A buoy's round hull, 1,340 mm in radius, wears a hollow rubber fender that comes in quarter lengths. Design the piece that lies inside the hollow and clamps the fender's 12 mm back to the hull, squeezed to 11 mm. It is pulled down by two M8 screws, 13° either side of its middle, on 16 mm sleeves that end 11 mm off the hull. The hollow is 96 mm high and 36 mm deep. From the piece's middle, a seam of the plastic hull lies 25° to one side and the fender's end 20° to the other; it must cross neither. It lives in salt water, with 30 K of cooling after assembly. The yearly need is 160.

The clamp has to follow the hull's curve, spread two screws' pull along soft rubber and survive sea water. A flat strip of 316 does this: cut by laser, slots and all, rolled and passivated.

Its inner face is rolled to 1,351 mm, exactly where the sleeves end, so tightening stops at 1 mm of squeeze however hard the screws are turned. The section is 40 x 4 mm, which slides easily into the 96 mm hollow. It spans 36°, about 850 mm, and so ends 7° short of the hull's seam and 2° short of the fender's end.

The screws pass through two slots of 9 x 12 mm, which lie along the arc, 613 mm apart. In 30 K the plastic shrinks a little over 1 mm more than the steel at each screw. Plain 9 mm holes would give 0.5 mm, about 0.6 mm too little, and the screws would drag the hull's wall along by the rest; the slots give 2 mm either way. The screws are turned only just home on their sleeves, so that the strip can slide, and locking compound in their threads keeps them from working loose.

CAD program (CadQuery, mm):

```python
"""Fender strip."""

import math
import cadquery as cq

CLEAR = {2: 2.4, 3: 3.4, 4: 4.5, 5: 5.5, 6: 6.6, 8: 9, 10: 11, 12: 13, 16: 18, 20: 22}


def sin(degrees):
    return math.sin(math.radians(degrees))


def cos(degrees):
    return math.cos(math.radians(degrees))


def polar(radius, angle):
    return radius * cos(angle), radius * sin(angle)


HULL_R = 1340
FENDER_WALL = 12
FENDER_STRIP = (40, 4)
STRIP_R = HULL_R + FENDER_WALL - 1
STRIP_ARC = 36
STRIP_BOLTS = (-13, 13)
STRIP_SLOT = 12  # long: in 30 K the hull shrinks 1.1 more than the strip at each screw
# On the outer face, with x along the arc
SLOT_PLANES = [
    cq.Plane(origin=(*polar(STRIP_R + FENDER_STRIP[1], a), 0), xDir=(*polar(1, a + 90), 0), normal=(*polar(1, a), 0))
    for a in STRIP_BOLTS
]

width, thick = FENDER_STRIP
part = (
    cq.Workplane("XZ")
    .moveTo(STRIP_R + thick / 2, 0)
    .rect(thick, width)
    .revolve(STRIP_ARC, (0, 0, 0), (0, 1, 0))
    .rotate((0, 0, 0), (0, 0, 1), -STRIP_ARC / 2)
)
for plane in SLOT_PLANES:
    part = part.cut(cq.Workplane(plane).slot2D(STRIP_SLOT, CLEAR[8]).extrude(-(thick + 1)))

result = part
```
